A depth camera looks forward through a robot's painted steel skin, which is 1.2 mm thick and bowed to a radius of 1,170 mm. The camera needs a flat, firm seat behind the skin. Measured from the centre of the skin's opening, which is 90 × 23 mm with round ends, the camera's nose is 89.4 × 22.4 mm and passes through. Its body behind the nose is 96 × 26 mm. Two ears, 2 mm thick, have 3.4 mm holes 54 mm to each side. No screw may show or press on the skin. The camera weighs 70 g and is changed from inside. 400 seats a year are needed.

The skin is curved and the camera's front is flat round the nose, so something stiff has to bridge the bow. A flat steel plate, 122 × 37 mm, touches the skin at its two ends and stands about 1.6 mm off it in the middle. It is welded to the skin and painted with it, so no fastener shows outside.

The thickness follows from the thread. An M3 × 5 screw passes the 2 mm ear and enters 3 mm. In a 4 mm plate its tip stays 1 mm inside and can't press on the skin.

The window is 91 × 24 mm with round ends. It clears the nose by 0.8 mm all round and still leaves a rim for the 96 × 26 mm body to sit on. The tapped holes lie 54 mm from the centre, 7 mm from the plate's ends. Laser cutting makes outline, window and tapping holes in one go.

The model, in CadQuery:

```python
"""Camera frame."""

import cadquery as cq

SIDES = (1, -1)  # left, right
WINDOW_W = 90
WINDOW_H = 23
CAMERA_EARS, CAMERA_FRAME_W, CAMERA_FRAME_T = 108, 122, 4


def panel(w, h, t, r, places=(), d=0):
    part = cq.Workplane("XY").box(w, h, t, centered=(True, True, False)).edges("|Z").fillet(r)
    if places:
        part = part.cut(cq.Workplane("XY").pushPoints(places).circle(d / 2).extrude(t))
    return part


frame = panel(CAMERA_FRAME_W, WINDOW_H + 14, CAMERA_FRAME_T, 3, [(s * CAMERA_EARS / 2, 0) for s in SIDES], 3)
window = cq.Workplane("XY").slot2D(WINDOW_W + 1, WINDOW_H + 1).extrude(CAMERA_FRAME_T)

result = frame.cut(window)
```
